A toothed belt runs on a small motor pulley. One rim of the pulley is solid with it; the belt is slipped on from the other end, after which something must keep it from walking off. That is this part.

- Pulley's open end: flat, tooth tips 27.5 mm across, with two M3 threads 8 mm either side of the axis.
- Motor shaft: 8 mm, ending 0.5 mm beyond that face.
- The belt's back stands about 2 mm outside the tooth tips.
- The motor can move only 3 mm to slacken the belt, so the part must go on and come off with the belt in place.
- Side push from the belt: a few newtons, at 100 rpm.
- No sharp edge toward the belt.
- 20 a year.

All this asks for is a thin disc, so I laser-cut it from 1 mm stainless 304. It needs no coating that the belt could rub off.

At 33 mm it stands 2.75 mm beyond the tooth tips, a little more than the belt's back, so the belt cannot ride over it. The few newtons of side push hardly bend so short an overhang. The centre hole is 9 mm, because the shaft's end pokes 0.5 mm past the pulley and would otherwise lift the disc off its seat.

Two 3.4 mm holes, 8 mm either side of the centre, match the pulley's threads. They leave 1.8 mm of metal toward the centre hole. Tumbling rounds the cut rim, the only edge the belt meets. Both faces are alike, so it can't be fitted the wrong way round.

The part in OpenSCAD (millimetres):

```openscad
// Pulley flange. Screwed on the motor's pulley once the belt is on.

$fn = 96;
eps = 0.01;

BELT_PITCH = 5;
SMALL_TEETH = 18;
CLEAR_3 = 3.4;
CLEAR_8 = 9;

FLANGE_SCREWS = [[0, -8], [0, 8]];
through = [0, 1];

// HTD 5M: the tips lie 0.57 inside the pitch line.
function pulley_d(teeth) = teeth * BELT_PITCH / PI - 1.14;

module boss(d, z) {
    translate([0, 0, z[0]])
        cylinder(d = d, h = z[1] - z[0]);
}

module drill(d, z, at = [[0, 0]]) {
    for (p = at)
        translate(p)
            boss(d, [z[0] - eps, z[1] + eps]);
}

difference() {
    boss(round(pulley_d(SMALL_TEETH) + 5), through);
    drill(CLEAR_8, through);
    drill(CLEAR_3, through, FLANGE_SCREWS);
}
```
